A garden valve screws onto a faucet by a straight hose thread, which doesn't seal by itself, so this piece seals the joint. It lies in the valve's inlet on a flat shoulder 11.5 mm from the open face, round a 16 mm water passage. The wall beside it is a plain 24.6 mm bore from 9.5 to 11.5 mm deep; nearer the mouth is the 3/4-11.5 NH thread, 27.24 mm at its root. The faucet's end presses on it as the valve is tightened by hand. It must stay in place when the valve is off the faucet, and seal 10.3 bar of water at up to 60 °C. We use 50,000 a year.

Hand tightening has to close the joint, so I use soft nitrile rubber, 70 Shore A, cut from sheet on a steel-rule die. A flat ring needs no mould.

The outside is 25.4 mm, 0.4 mm a side over the plain bore, so the washer holds itself in by its edge. The 17 mm hole is cut 0.5 mm a side larger than the passage, because the rubber spreads inward when it is pressed in and squeezed. At 3 mm thick, the washer fills the 2 mm of plain bore and stands 1 mm into the threaded part. The faucet's end can therefore reach it and squeeze it before the thread runs out.

CAD program (FreeCAD, mm):

```python
"""Hose washer."""

import FreeCAD as App
import Part
from FreeCAD import Vector

HOSE_WASHER_D, HOSE_WASHER_HOLE, HOSE_WASHER_T = 25.4, 17, 3  # 1 inch hose washer
outside = HOSE_WASHER_D
hole = HOSE_WASHER_HOLE
thickness = HOSE_WASHER_T

result = Part.makeCylinder(outside / 2, thickness).cut(
    Part.makeCylinder(hole / 2, thickness)
)
Part.show(result)
```
